This gear turns the deck of a sorting robot. It sits on a gearbox shaft and drives a ring with 192 hardened teeth of module 2 and 20° pressure angle, at a centre distance of 212 mm. Heights count from the shaft's shoulder. The 14 mm shaft stands 12.5 mm tall, has an M5 thread in its end and a 5 mm key whose top is 9 mm from the axis. The ring's teeth lie from 3 to 18 mm. A fixed cover hangs at 19.5 mm and must also clear whatever holds the gear on. The ring takes 40 N m in normal use and 100 N m at peak, in both directions, at up to 30 rpm. Grease is renewed in service. We need 1,000 a year.

The centre distance fixes 212 − 192 = 20 teeth, with a 40 mm pitch circle. The peak of 100 N m at the ring's 192 mm pitch radius is 521 N on the teeth. Over the 15 mm of shared width, bending is about 521/(15 × 2 × 0.32) = 54 MPa, so wear decides the material. Each pinion tooth meets the ring 9.6 times per turn of the deck, and the ring is hard. I therefore use 16MnCr5, hobbed and case-hardened, with the bore ground last.

The teeth are 18 mm wide and cover the ring's whole width. They are thinned by 0.15 mm for backlash.

The hub is only 13 mm long, in a recess 22 mm across. It stands 0.5 mm above the shaft's end, so an end screw and washer clamp it. They also sink below the gear's top; on a full-width hub the screw head would hit the cover. The keyway's corners leave 7.9 mm to the tooth roots.

The model, in build123d:

```python
"""Pinion."""

from functools import cache
from math import acos, cos, degrees, pi, radians, sin, tan
from build123d import *

SERVO_SHAFT = 14
MODULE = 2
PINION_TEETH = 20
BACKLASH = 0.15
PINION_W = 18
PINION_HUB = 13
PINION_RECESS = 22
PINION_KEY, PINION_KEYWAY = 5, 9.3  # DIN 6885 on a 14 mm shaft
Z = Vector(0, 0, 1)


def polar(radius, angle):
    return radius * cos(radians(angle)), radius * sin(radians(angle))


def spur_gear(teeth):
    """20 degree involute teeth, the first on +x."""
    pitch_r, alpha = MODULE * teeth / 2, radians(20)
    base_r, root_r, tip_r = pitch_r * cos(alpha), pitch_r - 1.25 * MODULE, pitch_r + MODULE
    radii = (max(base_r, root_r), pitch_r, tip_r)
    rolls = [acos(base_r / r) for r in radii]
    halves = [degrees((pi / 2 - BACKLASH / MODULE) / teeth + tan(alpha) - alpha - tan(a) + a) for a in rolls]
    edges = []
    for k in range(teeth):
        middle = 360 * k / teeth
        up, down = ([polar(r, middle + s * half) for r, half in zip(radii, halves)] for s in (-1, 1))
        root = [polar(root_r, middle + halves[0]), polar(root_r, middle + 360 / teeth - halves[0])]
        edges += [Edge.make_three_point_arc(*up), Edge.make_line(up[2], down[2]), Edge.make_three_point_arc(*down[::-1]), Edge.make_line(*root)]
        if base_r > root_r:
            edges += [Edge.make_line(polar(root_r, middle - halves[0]), up[0]), Edge.make_line(down[0], root[0])]
    with BuildSketch() as outline:
        make_face(edges)
    return outline.sketch


LEAD_IN = 0.5


@cache
def make_pinion():
    with BuildPart() as pinion:
        extrude(spur_gear(PINION_TEETH), PINION_W, Z)
        with Locations((0, 0, PINION_W)):
            CounterBoreHole(SERVO_SHAFT / 2, PINION_RECESS / 2, PINION_W - PINION_HUB)
        with Locations(Rot(180, 0, 0)):
            CounterSinkHole(SERVO_SHAFT / 2, SERVO_SHAFT / 2 + LEAD_IN, counter_sink_angle=90)
        Box(PINION_KEYWAY, PINION_KEY, PINION_HUB, align=(Align.MIN, Align.CENTER, Align.MIN), mode=Mode.SUBTRACT)
    return pinion.part


result = make_pinion()
```
